- Keeps apart the outer rings of the two ball bearings at each wheel of a patrol robot.
- Bearings: 20 × 47 × 14 mm with rubber seals. The flat side of the outer ring runs from 38.4 to 47 mm diameter.
- The facing sides of the bearings are 8 mm apart, set by a spacer between the inner rings, 26 mm outside.
- It slides into a bore of 46.98 mm at the smallest.
- Load: up to 2.7 kN along the axis, if a kerb is hit sideways.
- Sits in a closed, greased space.
- 240 a year.

This ring must be exactly as long as the spacer between the inner rings, or the balls are loaded sideways as soon as the bearings are clamped. So it is 8 mm long with square, parallel faces. At an ordinary ±0.1 mm the two spacers could differ by 0.2 mm, so I hold this one to 8 ±0.01 mm. I ask the inner spacer's designer for the same, which leaves 0.02 mm between them at most. The faces are ground to size after zinc plating, since 0.008 mm of zinc on each would add 0.016 mm. The grease keeps the bare faces from rusting.

The outside is 46.8 mm, 0.18 below the smallest bore, and drops in by hand. The bore of 41 mm keeps the ring wholly on the bearing's outer race, 1.3 mm a side clear of the seal. It also leaves 7.5 mm round the inner spacer, which may turn at a different speed.

Inside the 0.3 mm chamfers the faces still offer 317 mm², so 2.7 kN presses with 8.5 MPa. Strength decides nothing here, so I take free-cutting steel, turned from thick tube to save boring out a solid bar.

The model, in build123d:

```python
"""Outer spacer."""

from build123d import *

BEARING, BEARING_GAP = (20, 47, 14), 8  # 6204-2RS


def half_section(*points):
    """The section of a round piece through (diameter, z) or (diameter, z, chamfer), to be revolved about z."""
    at, outline = [Vector(p[0] / 2, p[1]) for p in points], []
    for k, point in enumerate(points):
        beside = (at[k - 1], at[(k + 1) % len(at)])
        outline += [at[k] + (other - at[k]).normalized() * point[2] for other in beside] if len(point) > 2 else [at[k]]
    with BuildSketch(Plane.XZ) as sketch:
        Polygon(*((p.X, p.Y) for p in outline), align=None)
    return sketch.sketch


def sleeve(bore, outside, length, edge=0.3, z=0.0):
    return half_section((bore, z, edge), (outside, z, edge), (outside, z + length, edge), (bore, z + length, edge))


bore = 41
outside = BEARING[1] - 0.2
length = BEARING_GAP  # ±0.01, faces ground after zinc plating; the inner spacer needs the same

with BuildPart() as part:
    revolve(sleeve(bore, outside, length), Axis.Z)

result = part.part
```
